- Holds a small drop sensor that watches for stairs ahead of a delivery robot.
- Datum: centre of the sensor's face, 357 mm over the floor. The beam points forward and 30° below level.
- Sensor: 30 × 14 × 14 mm, 8 g, with two M3 threads 22 mm apart in its face and the eye midway between them.
- Above: a flat steel plate, its underside 20 mm over the datum, with two M4 threads 22 mm apart, 30 mm behind the datum.
- Below: a plastic cover, 11 mm under the datum. The beam leaves through a slot in it, 14 mm wide and 30 mm long from front to rear, centred 22 mm ahead of the datum.
- The spot on the floor lies about 0.62 m ahead, so the angle matters more than strength.
- Indoors, dry. 4,000 a year.

The angle has to come from the part itself, because nobody should have to aim a sensor on the line. One degree of error moves the spot by about 25 mm. A single fold in 2 mm steel sheet does it: the foot lies flat under the plate, and the leg is bent back 120° so that it stands square to the beam.

The sensor sits behind the leg, in the angle of the fold, and looks out through an 11 mm hole between its two screws. That keeps it inside the 31 mm of height; the leg's tip clears the cover by about 1 mm. The foot runs back past the sensor, so its two screws lie about 14 mm behind the sensor's body and can be driven from below. The bracket is 32 mm wide, just over the sensor. Laser cutting and one bend need no tooling, and zinc plating protects the cut edges.

The part in CadQuery (millimetres):

```python
"""Drop bracket. Hangs under the steel plate, whose underside is at FLOOR_Z; its leg stands square to the sensor's beam.
The origin lies on the ground, 357 under the datum, and the front is -Y."""

import math
import cadquery as cq

CLEAR = {3: 3.4, 3.5: 4, 4: 4.5, 4.2: 4.6, 5: 5.5, 6: 6.6, 8: 9}  # clearance holes
DROP_Z = 357
DROP_DIP = 30
DROP_PITCH = 22
DROP_EYE_D = 11
DROP_BRACKET_W = 32
DROP_FOOT_Y = 30
SHEET, BEND_R = 2, 2
FLOOR_Z = 377


def slope(degrees):
    return math.tan(math.radians(degrees))


DROP_HOLES = [(s * DROP_PITCH / 2, 0) for s in (-1, 1)]
# the middle of a sensor's face on its bracket; it looks along -z
DROP_SEAT = cq.Plane(
    origin=(0, 0, DROP_Z),
    xDir=(1, 0, 0),
    normal=(0, math.cos(math.radians(DROP_DIP)), math.sin(math.radians(DROP_DIP))),
)

toe_in = DROP_SEAT.toWorldCoords((0, 10, 0))
toe_out = DROP_SEAT.toWorldCoords((0, 10, -SHEET))

# the corners of the fold, where the faces of the foot and the leg meet
bend_in = (toe_in.y - (FLOOR_Z - SHEET - toe_in.z) * slope(DROP_DIP), FLOOR_Z - SHEET)
bend_out = (toe_out.y - (FLOOR_Z - toe_out.z) * slope(DROP_DIP), FLOOR_Z)

bracket = (
    cq.Workplane("YZ")
    .polyline([
        (DROP_FOOT_Y + 7, FLOOR_Z),
        bend_out,
        (toe_out.y, toe_out.z),
        (toe_in.y, toe_in.z),
        bend_in,
        (DROP_FOOT_Y + 7, FLOOR_Z - SHEET),
    ])
    .close()
    .extrude(DROP_BRACKET_W / 2, both=True)
    .edges(cq.selectors.NearestToPointSelector((0, *bend_in)))
    .fillet(BEND_R)
    .edges(cq.selectors.NearestToPointSelector((0, *bend_out)))
    .fillet(BEND_R + SHEET)
)

bracket = (
    bracket
    .copyWorkplane(cq.Workplane("XY", origin=(0, DROP_FOOT_Y, FLOOR_Z)))
    .pushPoints(DROP_HOLES)
    .hole(CLEAR[4], SHEET)
    .copyWorkplane(cq.Workplane(DROP_SEAT))
    .pushPoints(DROP_HOLES)
    .hole(CLEAR[3], SHEET)
    .copyWorkplane(cq.Workplane(DROP_SEAT))
    .pushPoints([(0, 0)])
    .hole(DROP_EYE_D, SHEET)
)

result = bracket
```
